Two hand levers, opposite each other, turn the scroll ring that closes a welding positioner's chuck; 600 a year. Each is fixed under the ring, whose underside lies 13.5 mm above the table and has M6 threads at 156 and 180 mm from the axis. A retaining ring with screws fills the space out to 142 mm. The table is 275 mm in radius, and the lever must sweep over it freely and offer its end to a gloved hand beyond the edge. The pull there is 250 N, amid spatter and dust.

The space over the table decides the section: flat bar on edge will not fit, so the lever is cut from 8 mm plate and leaves 5.5 mm below it. Countersunk holes keep the screw heads out of that gap.

It runs from 145 mm, just clear of the retaining ring, to 298 mm, so 23 mm stands past the table. The end is fully rounded for the hand.

The pull acts across the 30 mm width, where the plate is stiff. At the outer screw, 250 N × 118 mm is 29.5 N m. With the countersink taken off, at least 1,090 mm³ of section modulus remains, so the stress is 27 MPa, easy for S235. The outer of the two screws, 24 mm apart, sees 250 × 142 / 24 = 1.5 kN. Laser cutting, drilling, tumbling and blackening complete it.

The model, in CadQuery:

```python
"""Lever."""

import cadquery as cq

CLEAR = {3: 3.4, 4: 4.5, 5: 5.5, 6: 6.6, 8: 9, 10: 11}  # ISO 273 clearance holes
SINK = 2.24  # ISO 10642 head, in diameters
LEVER_W = 30
LEVER_T = 8
LEVER_FROM = 145
LEVER_TO = 298
LEVER_SCREWS = [(156, 0), (180, 0)]


def lever_blank():
    return (
        cq.Workplane("XY")
        .moveTo(LEVER_FROM, -LEVER_W / 2)
        .lineTo(LEVER_TO - LEVER_W / 2, -LEVER_W / 2)
        .threePointArc((LEVER_TO, 0), (LEVER_TO - LEVER_W / 2, LEVER_W / 2))
        .lineTo(LEVER_FROM, LEVER_W / 2)
        .close()
    )


lever = (
    lever_blank()
    .extrude(LEVER_T)
    .faces("<Z")
    .workplane(origin=(0, 0, 0))
    .pushPoints(LEVER_SCREWS)
    .cskHole(CLEAR[6], 6 * SINK, 90)
)

result = lever
```
